What we need here is the yellow outer skin of a robot's cargo lid. It closes the roof opening, sheds rain and gets pressed by hands. Datum: centre plane for x, y rearward. The opening's edges are at x ±232 and y -12. The roof is an arc of radius 3,000 along y, with its crest at y 570, and doesn't curve across. A ribbed frame, x ±168 and y 9 to 381, lies underneath and does the stiffening; its hinges are on a rear wall whose outer face is at y 381, and water must drip well behind that. Rain that runs off the lid's front edge lands on a ledge with drains. Black trim sheets, 1.5 mm thick, lie on top and should end up about level with the roof. The foam seal below needs the underside 4 mm under the arc. One lid per robot, two robots a year.

The roof curves in one direction only, so a flat sheet can make it. I cut 3 mm ABS by laser and bend it hot over a form. Over its 460 mm length the arc bows by about 9 mm; set hot, the sheet keeps that shape and doesn't pull at its glue.

The top lies 1 mm below the roof's arc. With 1.5 mm of trim on it, the black areas stand 0.5 mm proud, and the underside is 4 mm down, as the seal needs.

There is a 1.5 mm gap to the opening at the front and sides. The tail runs past the rear wall, to y 400 in the middle and 450 at the corners, so its edge lies at least 19 mm behind the wall. But the whole lid lies ahead of the roof's crest and falls forward, by 11 degrees at the front and 2 to 3 at the tail. Most rain therefore leaves over the front edge, onto the drained ledge, and a drop that hangs from a plain tail could creep forward along the underside to the wall. So a drip strip, 3 mm high and 3 mm wide from front to rear, is glued under the tail along its whole edge. To creep on, a drop would have to climb the strip's front face, so it falls there, still at least 16 mm behind the wall. The strip is cut from the same ABS sheet, and goes on after the bending and before the paint.

The sheet has no holes, because everything is bonded to it. It is painted yellow with the glue areas masked.

The part in FreeCAD (millimetres):

```python
"""Lid skin."""

import math
import FreeCAD as App
import Part
from FreeCAD import Vector

RIGHT = Vector(-1, 0, 0)
WALL = 3  # the sheet's thickness
ROOF_R, ROOF_Y, ROOF_Z = 3000, 570, 810  # the roof is an arc with this crest
LID_Y, LID_X = -12, 232  # front and sides of the roof opening
LID_GAP = 1.5
LID_SINK = 1
LID_TAIL = [(0, 400), (75, 405), (174, 431), (LID_X - LID_GAP, 450)]
DRIP = 3  # height of the drip strip under the tail, and its width along y


def roof_angle(y):
    return math.degrees(math.asin((ROOF_Y - y) / ROOF_R))


def outline(points):
    """A face from its corners."""
    return Part.Face(Part.makePolygon(points + points[:1]))


def roof_layer(x0, x1, low, high, y0=-150, y1=520):
    """A layer between two heights over the roof, swept along its arc; its ends are square to the roof."""
    centre = Vector(0, ROOF_Y, ROOF_Z - ROOF_R)
    angle = math.radians(roof_angle(y0))
    up = Vector(0, -math.sin(angle), math.cos(angle))
    corners = [(x0, low), (x1, low), (x1, high), (x0, high)]
    section = outline([centre + Vector(x, 0, 0) + up * (ROOF_R + over) for x, over in corners])
    return section.revolve(centre, RIGHT, roof_angle(y0) - roof_angle(y1))


def lid_sheet(plan, low, high):
    """A sheet bent to the roof's arc and cut to a plan."""
    layer = roof_layer(-LID_X, LID_X, low, high, LID_Y + LID_GAP)
    prism = outline([Vector(x, y, 700) for x, y in plan]).extrude(Vector(0, 0, 150))
    return layer.common(prism)


edge = LID_X - LID_GAP

tail = [*[(-x, y) for x, y in LID_TAIL[:0:-1]], *LID_TAIL]

skin = lid_sheet([(-edge, -50), *tail, (edge, -50)], -LID_SINK - WALL, -LID_SINK)
# the drip strip, drawn into the sheet so that they are one solid
drip = lid_sheet([*[(x, y - DRIP) for x, y in tail], *tail[::-1]], -LID_SINK - WALL - DRIP, -LID_SINK - WALL / 2)

result = skin.fuse(drip).removeSplitter()
Part.show(result)
```
